Design the piece that joins a laser scanner to a rail at the end of a field rover.

The rail's face is upright, 30 mm high and 170 mm long. An 8.2 mm slot along its middle takes M6 nuts, slid in from either end as far as the rail's own fixing screws, whose sunk heads block it 30 mm either side of the middle; this slot line and the rail's mid-length are the datum. The scanner is 102 mm wide. Its flat back has four M5 threads, 8 mm deep, 38 mm either side of the middle: two 10 mm above the slot line and two 22 mm below it.

- The scanner must come off the rail from the front, with its plugs and this piece still on it.
- It weighs 1.1 kg, centred 54 mm in front of its back. The rover has no springs, so take five times its weight.

- Weather, and frequent handling.
- Four a year.

The scanner is held by the threads in its back, so its screws must go in from behind, and the upper two then lie against the rail's face. Their heads have to be flush. That settles the thickness: an M5 countersink of 11.4 mm goes about 3 mm deep, and a 6 mm plate leaves 3 mm under it. M5 x 12 screws then enter the scanner by 6 mm.

The rail screws sit 58 mm either side of the middle, just clear of the 102 mm body, so a key reaches them from the front with the scanner in place. The plate is 132 mm wide to hold them, and its top edge stands 3 mm above the rail's, 18 mm above the slot line. The upper countersinks reach 15.7 mm above that line: they would break through an edge flush with the rail's by 0.7 mm, and leave two sharp notches where hands go. At 18 mm, 2.3 mm remain above them.

Five times the weight at 54 mm is 3 N m. Through the two rail holes the section modulus is about 710 mm³, so it sees some 4 MPa. I laser-cut it from 6061-T6, countersink it, and powder-coat it against weather and knocks.

The model, in FreeCAD:

```python
"""Scanner plate. Its back lies on z = 0, with the rail's slot along x."""

import FreeCAD as App
import Part
from FreeCAD import Vector

SIDES = (-1, 1)
CLEAR = {3: 3.4, 4: 4.5, 5: 5.5, 6: 6.6}  # clearance holes, ISO 273
PROFILE = 30
PLATE, PLATE_T, PLATE_R, PLATE_BOLT = (132, 85), 6, 8, 58
PLATE_RISE = 3  # above the rail's top, to keep metal over the upper countersinks
PLATE_DROP = (PLATE[1] - PROFILE) / 2 - PLATE_RISE
SCANNER_SCREWS, PLATE_SINK = [(sx * 38, z) for sx in SIDES for z in (10, -22)], 11.4  # from the rail's slot

plate = Part.makeBox(*PLATE, PLATE_T, Vector(-PLATE[0] / 2, -PLATE_DROP - PLATE[1] / 2, 0))
plate = plate.makeFillet(PLATE_R, [e for e in plate.Edges if e.BoundBox.ZLength > PLATE_T / 2])

for s in SIDES:
    plate = plate.cut(Part.makeCylinder(CLEAR[6] / 2, PLATE_T + 2, Vector(s * PLATE_BOLT, 0, -1)))

for x, y in SCANNER_SCREWS:
    plate = plate.cut(Part.makeCylinder(CLEAR[5] / 2, PLATE_T + 2, Vector(x, y, -1)))
    # 90 degree countersink, as deep to its tip as its radius
    plate = plate.cut(Part.makeCone(PLATE_SINK / 2, 0, PLATE_SINK / 2, Vector(x, y, 0)))

result = plate
Part.show(result)
```
